A screw-in eyepiece needs a fixed guide that also limits its travel to 2 mm each way. Datum is the rear face of the optical holder, which is tapped M16 × 0.75, 5 deep.

The eyepiece has an M12 × 1 thread. In mid-position its front head, 12.65 across, begins 25.5 mm behind the datum, and the face of its eye cup lies 35.5 behind. The head reaches to 16.5 behind and carries a drag O-ring, 1 mm cord on an 11 mm groove. Light comes back through your part from a reticle ahead of it.

A focus ring with a 17 bore turns around the guide and must not rub; it is fitted after yours. You need a way to tighten the guide from behind before then. Interior near 50 °C, black surfaces. Quantity 1,000 a year.

The two stops on the eyepiece stand 10 mm apart. A nut section 6 mm long, from 33.5 to 27.5 behind the datum, leaves 2 mm at each end, so its own faces limit the travel. It is tapped M12 × 1.

Ahead of the nut the bore is 12.7. It guides the 12.65 head and squeezes the drag ring by 15%, which holds the setting. The outside is 16, half a millimetre a side clear of the turning focus ring.

The front end carries 5 mm of M16 × 0.75 ahead of a 1.5 mm relief, where the wall is thinnest at just over 1 mm. Only the tightening torque and finger loads pass there. Two flats, 15 across and 5 long, take a spanner at the rear.

It is turned from 6061 in one length of 38.5, the flats are milled, and black anodising stops glare.

The model, in build123d:

```python
"""Sleeve. The two faces of its nut stop the eyepiece.

z = 0 is the sleeve's rear face and Z runs forward; the brief's datum lies at z = 33.5.
HOLDER_Z and SLEEVE_Z are places on the instrument, and only their difference counts here.
"""

from build123d import *

EDGE = 0.5  # broken edge
RELIEF = 1.5
RELIEF_DROP = 1.2
HOLDER_Z = 11.5
SLEEVE_Z, SLEEVE_D, SLEEVE_BORE, SLEEVE_THREAD, SLEEVE_NUT, SLEEVE_AF, SLEEVE_FLAT = -22, 16, 12.7, 5, 6, 15, 5
EYE_M = 12


def section(*corners):
    """Half section of a round piece: corners are (diameter, z) or (diameter, z, chamfer)."""
    with BuildSketch() as half:
        Polygon(*[(d / 2, z) for d, z, *_ in corners], align=None)
        for d, z, size in [c for c in corners if len(c) == 3]:
            chamfer(half.vertices().sort_by_distance((d / 2, z))[0], size)
    return Plane.XZ * half.sketch


def groove(d, root, z, width):
    """The four corners of a groove, in rising order."""
    return [(d, z), (root, z), (root, z + width), (d, z + width)]


end = HOLDER_Z + SLEEVE_THREAD - SLEEVE_Z
with BuildPart() as p:
    revolve(section((EYE_M, 0), (SLEEVE_D, 0, 0.3), *groove(SLEEVE_D, SLEEVE_D - RELIEF_DROP, end - SLEEVE_THREAD - RELIEF, RELIEF),
                    (SLEEVE_D, end, EDGE), (SLEEVE_BORE, end, EDGE), (SLEEVE_BORE, SLEEVE_NUT), (EYE_M, SLEEVE_NUT)), Axis.Z)
    with GridLocations(0, SLEEVE_AF + SLEEVE_D, 1, 2):  # spanner flats
        Box(SLEEVE_D, SLEEVE_D, 2 * SLEEVE_FLAT, mode=Mode.SUBTRACT)

result = p.part
```
